A microscope's beam, rising at 14° from level, must give part of its light to a camera straight above, and this tube holds the optics for that. Heights count from where the beam crosses the tube's upright axis: the tube stands in an 18 mm bore of a block whose top is at 21.8 mm, is locked there by a cone-point M4 screw at 14.8 mm, which comes in level and square to the beam, from the left as one looks along it, passes a 27 mm hole in the housing, and ends at 109.3 mm. It carries a plate splitter, 22 x 16 x 1 mm and elliptical, centred on the crossing, and a 12 mm lens 35.5 mm below the rim; camera adapters of 23.2 mm go 28 mm deep into the top. Stray light must stay low. Yearly need: 400.

Everything but the splitter is round and on one axis, so the tube is turned from 6061-T6 and anodised black against stray light.

To turn the beam from 14° to upright, the splitter's normal must stand (180° − 76°)/2 = 52° from the tube's axis. The lower end is cut at that angle, and the splitter is glued to it. A 9 mm cross hole lets the beam through the wall.

The shank is 17.97 mm and the body 26 mm, and the shoulder between them rests on the block and sets the height. The cone point enters a 3 mm dimple, which also fixes the splitter's direction.

From the top, the bore is 23.2 mm for 30 mm, leaving a wall of 1.4 mm, then 12.1 mm down to the lens's seat, then 11 mm.

The part in FreeCAD (millimetres):

```python
"""Camera tube."""

import math
import FreeCAD as App
import Part
from FreeCAD import Vector

DOWN = Vector(0, 0, -1)
UP = Vector(0, 0, 1)
ORIGIN = Vector(0, 0, 0)


def sin(degrees):
    return math.sin(math.radians(degrees))


def cos(degrees):
    return math.cos(math.radians(degrees))


def tan(degrees):
    return math.tan(math.radians(degrees))


def ring(radius, angles, z=0.0):
    """Points on a circle about the z axis."""
    return [Vector(radius * cos(a), radius * sin(a), z) for a in angles]


PORT_Y = -55
PORT_RIM = 555.5
TILT = 14
BEAM_Z = 432.5
BLOCK_TOP = 468
SIDE_TUBE_D = 18
SIDE_TUBE_BORE = 11
SIDE_WINDOW = 9
PORT_Z = BEAM_Z - PORT_Y * tan(TILT)
CAMERA_TUBE_L = round(PORT_RIM - PORT_Z, 2)
CAMERA_CUT = 45 + TILT / 2
CAMERA_TUBE_D = 26
CAMERA_SHOULDER = round(BLOCK_TOP - PORT_Z, 2)
LENS_SEAT = 12.1
CAMERA_SEAT = 35.5
CAMERA_LOCK_Z = 461
TUBE_DIMPLE = 3
EYE_BORE = 23.2
EYE_SPIGOT_L = 28
EYE_DEPTH = EYE_SPIGOT_L + 2


def turned(profile):
    """A profile of (r, z) corners, revolved about z."""
    points = [Vector(r, 0, z) for r, z in profile]
    face = Part.Face(Part.makePolygon(points + points[:1]))
    return face.revolve(ORIGIN, UP, 360)


def drill(shape, d, depth, point=ORIGIN, way=UP):
    return shape.cut(Part.makeCylinder(d / 2, depth, point, way))


def dimple(shape, d, point, way, angle=90):
    return shape.cut(Part.makeCone(d / 2, 0, d / 2 / tan(angle / 2), point, way))


CAMERA_WINDOW = Vector(cos(TILT), 0, -sin(TILT))
CAMERA_DIMPLE = (270, CAMERA_LOCK_Z - PORT_Z)


def tube_profile(d, shoulder, length, cut):
    r, bore = SIDE_TUBE_D / 2 - 0.015, SIDE_TUBE_BORE / 2
    tip = round((0.7 - r) * tan(cut), 1)
    return [(bore, tip), (r, tip), (r, shoulder), (d / 2, shoulder), (d / 2, length - 0.3), (d / 2 - 0.3, length), (bore, length)]


def side_tube(d, shoulder, length, cut, window, lock):
    """A shouldered tube with a slanted end for a splitter; the origin is on the beam, which passes its window."""
    angle, z = lock
    tube = turned(tube_profile(d, shoulder, length, cut))
    waste = Part.makeBox(2 * d, 2 * d, 2 * d, Vector(-d, -d, -2 * d))
    tube = tube.cut(waste.rotated(ORIGIN, Vector(0, 1, 0), cut))
    tube = drill(tube, SIDE_WINDOW, SIDE_TUBE_D, way=window)
    return dimple(tube, TUBE_DIMPLE, ring(SIDE_TUBE_D / 2, [angle], z)[0], ring(-1, [angle])[0])


part = side_tube(CAMERA_TUBE_D, CAMERA_SHOULDER, CAMERA_TUBE_L, CAMERA_CUT, CAMERA_WINDOW, CAMERA_DIMPLE)
for d, depth in ((EYE_BORE, EYE_DEPTH), (LENS_SEAT, CAMERA_SEAT)):
    part = drill(part, d, depth, Vector(0, 0, CAMERA_TUBE_L), DOWN)

result = part
Part.show(result)
```
